Six times on each spraying drone, or 3,000 times a year, a folding arm has to be locked straight by hand, without tools and often with wet gloves. The fold's two halves then lie together as one round barrel: from the joint's face it tapers at 5° from 51.5 mm at 26 mm to 50 mm at 34.3 mm, and then carries an external M50 x 2 thread, which the inner half shares up to 46 mm and the outer half continues to 76 mm. The hinge's knuckle reaches to 25 mm, a bolt head blocks the way from 97 mm on, and the locking part must clear the inner half to let the arm fold; locked, it holds the halves together while the rotor bends the joint with 87 N·m.

One threaded sleeve can hold both halves at once and take up wear, which a latch would not. It is moulded in glass-filled nylon, and its thread is cut on the lathe for a true fit.

Locked, it covers 28 to 76 mm. Its thread starts 10 mm inside the mouth, so it grips the inner half from 38 to 46 mm, four turns. The pull there is at least 87 N·m / 50 mm = 1.7 kN. The mouth has the barrel's own 5° taper and wedges the halves together. A gap of 3 mm to the knuckle is left for wear.

Unscrewing it 10.5 turns moves it 21 mm. Its front is then at 49 mm, clear of the inner half, and its rear meets the bolt head.

The outside is about 59 mm across its 18 ribs, which give wet gloves a grip.

The model, in build123d:

```python
"""Lock sleeve. Its mouth is on z = 0, which lies 28 mm from the joint's face when locked; z points outward along the arm."""

import math
from build123d import *

HINGE_R = 26
HINGE_DRAFT = 0.6
WEDGE_FROM, WEDGE_ANGLE = 26, 5
LOCK_D = 50
SLEEVE_FROM = 28
SLEEVE_L = 48
SLEEVE_CONE = 4.5
SLEEVE_MOUTH = 10
SLEEVE_R = 28.9
SLEEVE_RIBS = 18
FOOT = (Align.CENTER, Align.CENTER, Align.MIN)


def tan(degrees):
    return math.tan(math.radians(degrees))


def figure(corners, plane=Plane.XY, radius=0):
    """A polygon on a plane; radius rounds its corners, one number for all or one for each."""
    radii = radius if isinstance(radius, list) else [radius] * len(corners)
    with BuildSketch() as sketch:
        Polygon(*corners, align=None)
        for corner, r in zip(corners, radii):
            if r:
                fillet(sketch.vertices().sort_by_distance((*corner, 0))[0], r)
    face = sketch.face()
    return plane * (face if face.normal_at().Z > 0 else -face)


def lathe(points):
    """Half a section about z, from (radius, z) corners."""
    return figure(points, Plane.XZ)


def drafted(size, length):
    """A hinge's size after it has tapered over that length; a negative length widens it."""
    return size - length * tan(HINGE_DRAFT)


def wedge(x):
    """The radius of the cone that tongue and outer half make together."""
    return drafted(HINGE_R, WEDGE_FROM) - (x - WEDGE_FROM) * tan(WEDGE_ANGLE)


thread = (LOCK_D / 2, LOCK_D / 2)

deep, throat = SLEEVE_MOUTH, drafted(wedge(SLEEVE_FROM + SLEEVE_CONE), SLEEVE_MOUTH - SLEEVE_CONE)
with BuildPart() as sleeve:
    revolve(lathe([(0, 0), (SLEEVE_R, 0), (SLEEVE_R - 1.1, 38), (SLEEVE_R - 1.6, SLEEVE_L), (0, SLEEVE_L)]))
    with PolarLocations(SLEEVE_R - 1, SLEEVE_RIBS):
        Cone(1.8, drafted(1.8, 34), 34, align=FOOT)
    revolve(lathe([(0, 0), (wedge(SLEEVE_FROM) + 0.6, 0), *[(wedge(SLEEVE_FROM + z), z) for z in (0.6, SLEEVE_CONE)], (throat, deep), (thread[0], deep), (thread[1], SLEEVE_L), (0, SLEEVE_L)]), mode=Mode.SUBTRACT)

result = sleeve.part
```
